Outer shell of a walking toy's left leg. X backward, Y up from the floor, Z outward from the plane where the two shells meet.

- A flat lever inside, Z -1.5 to 1.45, drives the leg 7 degrees each way about a 4 mm steel pin at (0,92) that ends at Z 12.5. Its hub there reaches Z 2.5. It offers a screw boss at (-12.5,92), facing out at Z 4, and 5.7 mm holes at (-12.5,38.5) and (0,62).
- 2.6 mm tapping screws come through the inner shell at those two holes. It also has a 2 mm locating hole at (17.3,57).
- A link's 8 mm eye turns at (11,92), out to Z 5.
- The torso's edge passes Y 87 at Z 0, rising outward at 40 degrees. Ribs inside it, from X ±21 outward, at Z 0.9 to 2.3, end at Y 98.4 to stop the leg at 8 degrees.
- The foot's ball, 19.8 mm radius about (-0.9,28), is 12.8 mm to each side. It is cut off at Y 31.7 up to X 5, and at Y 36.5 from X 9 back. Round it the foot's top lies at Y 25.5 from X -28 to -9, and at 30.5 from X -6 back. A scoop in the foot's side, 19.5 mm radius about (-7.5,34), leaves room from Z 12.8 outward.

50 N on the foot, any way. 60,000 yearly.

A flat lever is strong forward and back but weak sideways, so this shell has to carry the sideways load. It gets its own bearing on the steel pin: a 7.6 mm boss with about 10 mm of bore, and a 1.2 mm web from there down to the knee screw.

Forward or back, 50 N at the ankle makes 3.2 N m about the hip. Two lugs on the top edge, before and behind the pin, land flat under the torso's ribs at 8 degrees and take part of that off the lever.

The shell is moulded ABS, 1.8 mm thick. Its top is a round barrel that runs 5 mm up inside the torso's edge, so no gap opens as the leg swings. At the ankle a round lobe reaches down beside the foot's ball and hides the joint.

Two posts through the lever's holes take the inner shell's screws, and a third screw holds this shell to the lever's boss. A rib with a notch keeps the link's eye on its pin.

The part in build123d (millimetres):

```python
"""Left leg outer."""

import math
from bisect import bisect
from collections import namedtuple
from functools import cache
from itertools import accumulate
from build123d import *

WALL = 1.8
THIN = 1.2  # ribs, flanges and small covers
DRAFT, RIB_DRAFT = 1.0, 0.6
SEAM = 0.05  # each half shell's rim stands back by this, so that its bosses meet first
PLAY = 0.25  # between mouldings that run on each other
SNUG = 0.05  # between mouldings that lie on each other
RUN = 0.15
LEAD_IN = 0.3  # chamfer at the mouth of a bore and the tip of a pin
REACH = 60  # cutters and bosses run this far before they are trimmed
Screw = namedtuple("Screw", "d length head pilot clear boss well floor")
BIG = Screw(2.6, 8, 4.9, 2.0, 2.9, 5.4, 5.6, 1.6)
SOCKET = 1.0  # the lever's boss enters this shell's well by this
CROTCH = 67.5
CROTCH_HALF, GROIN = 6.3, 40  # the leg openings rise outward from here at this angle
LEG_X = 30
HIP = 92
LINK_X, PLATE = 11, 3  # the rear link's pins behind the rocker's, and their thickness
THIGH = [(15, -21, 16, -18.5, 18, 2.5), (30, -23, 20, -20, 19, 2.5), (42, -24, 21, -20.5, 19.3, 2.4), (56, -24.5, 22, -21, 18.8, 2.4),
         (64, -24.5, 22.5, -21.3, 18.2, 2.4), (72, -24, 22.5, -19, 18, 2.4), (80, -23.5, 22.5, -14.5, 17.9, 2.4), (89, -22, 21.5, -11, 17, 2.3),
         (97, -18, 18, -9, 13.6, 2.2), (105, -10, 10, -6, 9, 2)]
HIP_R, HIP_OUT, HIP_IN, HIP_TUCK = 25.5, 12.8, -23.3, 5
KNEE, KNEE_BAND, KNEE_PROUD = 49, 13, 2.4
KNEE_CAP = ((-15.8, 52), 14.2, 13.8)
ANKLE_BOSS, ANKLE_BOSS_R, ANKLE_BOSS_Z = (-5, 30), 12.5, 9.7
LOBE_R, SHIN_EDGE, SHIN_FRONT_EDGE = 13, 35.9, 31.3
HIP_SCREW, HIP_WELL = (-12.5, 92, 4), BIG._replace(well=7.2)
SHIN_SCREWS = [(-12.5, 38.5, -PLATE / 2), (0, 62, -PLATE / 2)]
LEG_DOWEL = (17.3, 57)
ROCKER_HUB, HIP_BOSS_D = 2.5, 7.6  # the outer half rides on the hip pin beside the rocker
HIP_STOP, STOP_Y, STOP_REACH = 8, 98.4, 21  # a leg that is forced meets its stops at this angle and height, from so far before or behind the hip
LUG_R = 24.2
TOWER_Z = 12.8
HIP_PIN_D = 4
HIP_PIN_L = 85
HUB_END = 5


def section(y, x0, x1, z0, z1, n, slope):
    """The outline at height y: x0 to x1 wide on the parting, z0 to z1 deep. n: 2 an ellipse, 3 full. Both halves lean in by slope."""
    x, half, edges = (x0 + x1) / 2, (x1 - x0) / 2, []
    for high in (z1, z0):
        lean = min(slope * abs(high), 0.6 * half)
        turns = [k * math.pi / 400 for k in range(401)]
        rise = [abs(math.sin(t)) ** (2 / n) if 0 < k < 400 else 0 for k, t in enumerate(turns)]
        fine = [(x + (half - lean * r) * math.copysign(abs(math.cos(t)) ** (2 / n), math.cos(t)), y, high * r) for t, r in zip(turns, rise)]
        run = [0, *accumulate(map(math.dist, fine, fine[1:]))]
        spots = [(bisect(run, s := run[-1] * k / 12) - 1, s) for k in range(1, 12)]
        points = [Vector(fine[i]) + (Vector(fine[i + 1]) - fine[i]) * ((s - run[i]) / (run[i + 1] - run[i])) for i, s in spots]
        ways = [Vector(-lean, 0, way * high).normalized() * (run[-1] / 12) for way in (1, -1)]
        edges.append(Edge.make_spline([Vector(fine[0]), *points, Vector(fine[-1])], ways, parameters=list(range(13)), scale=False))
    return Wire(edges)


def even(rows, count):
    """Rows at even steps, on curves that pass through the given ones and never overshoot them."""
    steps = [math.hypot(b[0] - a[0], max(abs(v - u) for u, v in zip(a[1:5], b[1:5]))) for a, b in zip(rows, rows[1:])]
    rates = [[(v - u) / h for u, v in zip(a, b)] for a, b, h in zip(rows, rows[1:], steps)]
    slopes = [rates[0], *([2 * p * q / (p + q) if p * q > 0 else 0 for p, q in zip(a, b)] for a, b in zip(rates, rates[1:])), rates[-1]]
    out = []
    for i in range(count):
        s, k = i * sum(steps) / (count - 1), 0
        while k < len(steps) - 1 and s > steps[k]:
            s, k = s - steps[k], k + 1
        t, h = s / steps[k], steps[k]
        out.append([(1 + 2 * t) * (1 - t) ** 2 * a + t * (1 - t) ** 2 * h * p + t * t * (3 - 2 * t) * b + t * t * (t - 1) * h * q
                    for a, b, p, q in zip(rows[k], rows[k + 1], slopes[k], slopes[k + 1])])
    return out


def body(rows, inset=0.0, count=14):
    """A smooth solid along Y through rows (y, x0, x1, z0, z1, n); its skin lies inset under the one that the rows give."""
    rows, wires = even(rows, count), []
    for k, (y, x0, x1, z0, z1, n) in enumerate(rows):
        a, b = rows[max(k - 1, 0)], rows[min(k + 1, count - 1)]
        leans = [math.atan2((b[i] - a[i]) * way, b[0] - a[0]) for i, way in ((1, -1), (2, 1), (3, -1), (4, 1))]
        mean = sum(leans) / 4
        d0, d1, d2, d3 = (inset * (1 - math.sin(mean) * math.sin(t)) / math.cos(t) for t in leans)
        steep = min(1 / math.cos(max(map(abs, leans[:2]))), 4)
        wires.append(section(y + inset * math.sin(mean), x0 + d0, x1 - d1, z0 + d2, z1 - d3, n, lean(steep, DRAFT)))
    return Solid.make_loft(wires)


def lean(height, degrees=RIB_DRAFT):
    return abs(height) * math.tan(math.radians(degrees))


def polar(radius, degrees):
    return radius * math.cos(math.radians(degrees)), radius * math.sin(math.radians(degrees))


def peg(x, y, d, z0, z1, draft=RIB_DRAFT):
    """A round boss or core pin at x, y: d across at z0, and wider by its draft at z1."""
    plane = Plane((x, y, z0), x_dir=(1, 0, 0), z_dir=(0, 0, z1 - z0))
    if not draft:
        return Solid.make_cylinder(d / 2, abs(z1 - z0), plane)
    return Solid.make_cone(d / 2, d / 2 + math.copysign(lean(z1 - z0, abs(draft)), draft), abs(z1 - z0), plane)


def lead_in(x, y, d, z, way):
    """The chamfer at z of a bore d across that opens toward way."""
    return peg(x, y, d - LEAD_IN, z - way * 1.5 * LEAD_IN, z + way * LEAD_IN / 10, 45)


def rib(x0, x1, y0, y1, z0, z1, draft=RIB_DRAFT):
    """A rib or pocket of these sizes at z0, wider by its draft at z1."""
    grow = math.copysign(lean(z1 - z0, abs(draft)), draft)
    ends = [Wire.make_polygon([(min(x0, x1) - g, y0 - g, z), (max(x0, x1) + g, y0 - g, z), (max(x0, x1) + g, y1 + g, z), (min(x0, x1) - g, y1 + g, z)])
            for z, g in ((z0, 0), (z1, grow))]
    return Solid.make_loft(ends, ruled=True)


def egg(at, long, wide, turn=0):
    """A spheroid with semi-axes long and wide; its axis lies in XY, turn degrees from X."""
    with BuildPart() as spheroid:
        with BuildSketch():
            Ellipse(long, wide)
            split(bisect_by=Plane.XZ)
        revolve(axis=Axis.X)
    return spheroid.solid().moved(Location(at, (0, 0, turn)))


def prism(outline, z0, z1, draft=RIB_DRAFT):
    """A face of the XY plane drawn from z0 to z1, and narrower by its draft at z1."""
    if draft < 0:
        return prism(grown(outline, lean(z1 - z0, -draft)), z1, z0, -draft)
    solid = Solid.extrude_taper(outline if outline.normal_at().Z > 0 else -outline, (0, 0, abs(z1 - z0)), draft)
    return (solid if z1 > z0 else solid.mirror(Plane.XY)).moved(Pos(Z=z0))


def grown(outline, by, kind=Kind.INTERSECTION):
    """A face that is larger all round."""
    return Face(outline.outer_wire().offset_2d(by, kind)) if by else outline


def within(skin, features):
    """Bosses and ribs, trimmed so that they end inside the wall."""
    return [solid for feature in features for solid in (feature & skin).solids()]


def post(screw, x, y, z, way, length=REACH):
    """The cored boss that takes a screw coming from the side way (1 or -1); its end face is at z."""
    return peg(x, y, screw.boss, z, z - way * length) - peg(x, y, screw.pilot, z, z - way * length, -RIB_DRAFT) - lead_in(x, y, screw.pilot, z, way)


def well(screw, x, y, z, way, length=REACH):
    """The boss on the screw head's side, with room for the socket that locates the post."""
    return peg(x, y, screw.well + 2 * THIN, z - way * SOCKET, z + way * length)


def well_hole(screw, x, y, z, way, length=REACH):
    """The head's well, the shank's hole and the post's socket."""
    return [peg(x, y, screw.well, z + way * screw.floor, z + way * (length + 1)), peg(x, y, screw.clear, z - way, z + way * 2 * screw.floor, 0),
            peg(x, y, screw.boss + 2 * SNUG, z, z - way * 2 * SOCKET, 5)]


def hip_barrel(inset):
    """Turns inside the torso's leg opening."""
    radius = HIP_R - inset
    with BuildPart() as barrel:
        with BuildSketch(Plane.YZ):
            with BuildLine():
                EllipticalCenterArc((0, 0), radius, HIP_OUT - inset, start_angle=0, arc_size=90)
                FilletPolyline((radius, 0), (radius - lean(HIP_IN, DRAFT), HIP_IN + inset), (0, HIP_IN + inset), radius=3 - inset)
                Line((0, HIP_IN + inset), (0, HIP_OUT - inset))
            make_face()
        revolve(axis=Axis.Z)
    return barrel.solid().moved(Pos(Y=HIP))


def round_knee(steps, count):
    """A body whose rows (height from the knee, how far out) follow the thigh."""
    _, x0, x1, z0, z1, n = even(THIGH[2:4], 3)[1]
    return body([(KNEE + y, x0 - out, x1 + out, z0 - out, z1 + out, n) for y, out in steps], 0, count)


@cache
def knee_band(inset=0.0):
    half = KNEE_BAND / 2
    steps = ((-half, -0.6), (-half + 0.8, 1.5), (-4, KNEE_PROUD - 0.2), (0, KNEE_PROUD), (4, KNEE_PROUD - 0.2), (half - 0.8, 1.5), (half, -0.6))
    return round_knee([(y, out - inset) for y, out in steps], 11)


def knee_room(wall):
    """The hollow behind the band."""
    half = KNEE_BAND / 2 - wall
    return round_knee([(-half, -wall - 0.6), (1.6 - half, 1.6 - wall), (half - 1.6, 1.6 - wall), (half, -wall - 0.6)], 7)


def knee_grooves(side):
    """Part the band into three ribs."""
    return [rib(-REACH, REACH, KNEE + y - 0.25, KNEE + y + 0.25, side * 11, side * 30, 2.5) - knee_band(0.8) for y in (-2.1, 2.1)]


@cache
def leg_body(inset=0.0):
    at, long, wide = KNEE_CAP
    bosses = [Solid.make_sphere(ANKLE_BOSS_R - inset, Plane((*ANKLE_BOSS, s * ANKLE_BOSS_Z), x_dir=(0, 0, -s), z_dir=(0, 1, 0))) for s in (1, -1)]
    solid = body(THIGH, inset, 13)
    for lump in (hip_barrel(inset), knee_room(inset) if inset else knee_band(), egg((*at, 0), long - inset, wide - inset, 90), *bosses):
        solid = solid.fuse(lump)
    return solid


LEG_TOP = Plane((0, CROTCH + lean(LEG_X - CROTCH_HALF, GROIN) + HIP_TUCK, 0), z_dir=(0, *polar(1, -GROIN)))


def tower_room(side):
    """Between the lobes, for the shoe's ball."""
    return rib(-REACH, 0, 0, SHIN_FRONT_EDGE - 0.5, side * (TOWER_Z + 0.3), 0)


def leg_trim(side):
    """What is left of a half: a lobe reaches down beside the shoe, and the top is cut parallel to the torso's edge."""
    with BuildSketch() as outline:
        with Locations((0, SHIN_EDGE)):
            Rectangle(2 * REACH, 2 * REACH, align=(Align.CENTER, Align.MIN))
        with Locations((ANKLE_BOSS[0], SHIN_FRONT_EDGE)):
            Rectangle(REACH, 10, align=(Align.MAX, Align.MIN))
        with Locations(ANKLE_BOSS):
            Circle(LOBE_R)
            Polygon(polar(LOBE_R, 190), polar(LOBE_R, -25), (LOBE_R + 6, LOBE_R), (-LOBE_R - 2, LOBE_R), align=None)
    return (prism(outline.face(), side * SEAM, side * 30) - tower_room(side)).split(LEG_TOP, Keep.BOTTOM)


@cache
def leg_shell():
    return leg_body() - leg_body(WALL)


def hip_bearing():
    """The leg's own bearing on the hip pin, a web that carries it down to the knee, and a rib whose notch holds the rear link's eye."""
    start, half = ROCKER_HUB + SNUG, HIP_PIN_D / 2 + 2 + PLAY
    guide = rib(0, HIP_R, HIP - THIN / 2, HIP + THIN / 2, start, 25) - rib(LINK_X - half, LINK_X + half, HIP - 5, HIP + 5, HUB_END + PLAY, 0, 10)
    return [peg(0, HIP, HIP_BOSS_D, start, 25), rib(-THIN / 2, THIN / 2, SHIN_SCREWS[1][1] + BIG.pilot, HIP, start, 25), guide]


def hip_lugs():
    """On the top edge, before and behind the hip; each lies level when it meets its stop in the torso."""
    lugs = [rib(s * STOP_REACH, s * HIP_R, HIP + 1, STOP_Y, SEAM, HIP_OUT).moved(about(0, HIP, -s * HIP_STOP)) for s in (1, -1)]
    return [lug & peg(0, HIP, 2 * LUG_R, SEAM, HIP_OUT) for lug in lugs]


@cache
def make_left_leg_outer():
    with BuildPart() as half:
        add(leg_shell() & leg_trim(1))
        add(knee_grooves(1), mode=Mode.SUBTRACT)
        bosses = [well(HIP_WELL, *HIP_SCREW, 1, 20), *(post(BIG, *at, -1, 25) for at in SHIN_SCREWS), peg(*LEG_DOWEL, 4, SEAM, 25), *hip_bearing()]
        add(within(body(THIGH, WALL / 2, 13).fuse(hip_barrel(WALL / 2)), bosses))
        add(within(hip_barrel(PLAY), hip_lugs()))
        add(well_hole(HIP_WELL, *HIP_SCREW, 1, 20), mode=Mode.SUBTRACT)
        add([peg(0, HIP, HIP_PIN_D + RUN, HIP_PIN_L / 2 - LEG_X + 0.4, ROCKER_HUB, 0.5), lead_in(0, HIP, HIP_PIN_D + 2 * RUN, ROCKER_HUB + SNUG, -1)], mode=Mode.SUBTRACT)
        add(peg(*LEG_DOWEL, 1.75, SEAM, -2.5, 0))
    return half.part


def about(x, y, angle):
    return Pos(x, y) * Rot(Z=angle) * Pos(-x, -y)


result = make_left_leg_outer()
```
